- The button that switches a children's robot on, and stops its motors at a touch.
- Datum: z = 0 just inside the housing's wall, outward positive.
- Housing: wall 2.4 mm, outer surface at about z = 3, with a hole about 7.4 mm across.
- Behind: a push switch on a circuit board whose edge lies at z = -1.7.
- Must be found by touch.
- Must not come out through the hole; a loose button is a small part that a child could swallow.
- Fitted from inside, before the board is behind it.
- 20,000 a year.

Silicone is soft to the finger, takes up the play to the switch and needs no hinge or spring, so a single pressed piece does the whole job.

The stem is 6.9 mm across at its tip and 7.0 at its foot, which leaves about 0.2 mm all round in the hole, so that it moves freely. It is 3.8 mm long and so stands about 0.8 mm proud, enough to feel. A 1 mm radius rounds its edge.

Behind the wall a flange 10 mm across and 1 mm thick overlaps the hole by 1.3 mm on every side and keeps the key in. It leaves 0.7 mm to the board's edge. Silicone stretches, so whether a child can pull the flange through has to be tested.

The mould parts on the flange, where a trace of flash is hidden.

The part in FreeCAD (millimetres):

```python
"""Power key."""

import math
import FreeCAD as App
import Part
from FreeCAD import Vector

DRAFT = 1
KEY_D = 7
CENTRE = [(0, 0)]


def lean(high, draft=DRAFT):
    return abs(high) * math.tan(math.radians(draft))


def pegs(points, d, root, tip, draft=DRAFT):
    """Round features along z: d across at the tip, drafted toward the root."""
    high = abs(tip - root)
    along = Vector(0, 0, tip - root)
    if draft:
        return [Part.makeCone(d / 2 + lean(high, draft), d / 2, high, Vector(x, y, root), along) for x, y in points]
    return [Part.makeCylinder(d / 2, high, Vector(x, y, root), along) for x, y in points]


solids = pegs(CENTRE, KEY_D + 3, -1, 0, 0) + pegs(CENTRE, KEY_D - 0.1, 0, 3.8)
key = solids[0].multiFuse(solids[1:]).removeSplitter()
key = key.makeFillet(1, [e for e in key.Edges if abs(e.CenterOfMass.z - 3.8) < 1e-4])

result = key
Part.show(result)
```
